- Job: keeps a bearing pair in its seat at the drive end of a small ball screw slide, so that the screw has no end play.
- Datum: the screw's axis, at the bracket face where the seat opens.
- Bearing: 17 mm outside. The fixed outer ring starts at 9.6 mm diameter; the inner ring, up to 9.5 mm, turns. Shims bring the outer ring level with the face or just proud.
- An 8 mm screw passes through.
- The face is 44 mm wide, with M3 threads 13 mm to each side of the axis, 9 mm deep.
- Room: a rubber buffer begins 11 mm below the axis; the moving rail block stops 7 mm from the face.
- Thrust away from the bracket: 270 N at rated motor torque, 790 N in a jam at peak torque.
- Clean, dry indoor use. 240 a year.

The part must press on the outer ring alone and stay above the buffer. A flat plate does both, so it is laser-cut from 4 mm S235 and blackened.

The 13 mm hole clears the turning ring by 1.7 mm all round and leaves a 2 mm wide land on the outer ring. The plate is 21 mm high, so its lower edge stands 0.5 mm above the buffer. It is 35 mm long to surround the two 3.4 mm screw holes.

The weakest section is across the hole, where two strips 4 mm wide remain. The 790 N jam load sets the thickness: each screw then holds 395 N on an effective lever of 8.2 mm, which gives about 150 MPa in the 4 mm plate against a yield of 235 MPa. A 2 mm plate would bear the 270 N at rated torque, at about 210 MPa, but a jam would bend it, at about 610 MPa; 3 mm would still yield, at about 270 MPa.

Two M3 x 10 button-head screws hold the plate, with 6 mm in the bracket's threads. Their heads end 5.7 mm from the face, 1.3 mm short of the rail block.

CAD program (CadQuery, mm):

```python
"""Short retainer."""

import cadquery as cq

CLEAR = {3: 3.4, 4: 4.5, 5: 5.5, 6: 6.6, 8: 9.0, 10: 11.0, 12: 13.5}

bearing = (6, 17, 12)
retainer = (4, 3, 10, 13)

thick, bolt, _, spacing = retainer

plate = (
    cq.Workplane("XY")
    .rect(2 * spacing + 3 * bolt, bearing[1] + 4)
    .extrude(thick)
    .edges("|Z")
    .fillet(3)
)
plate = plate.cut(cq.Workplane("XY").circle((bearing[1] - 4) / 2).extrude(thick))
plate = plate.cut(
    cq.Workplane("XY")
    .pushPoints([(-spacing, 0), (spacing, 0)])
    .circle(CLEAR[bolt] / 2)
    .extrude(thick)
)

result = plate
```
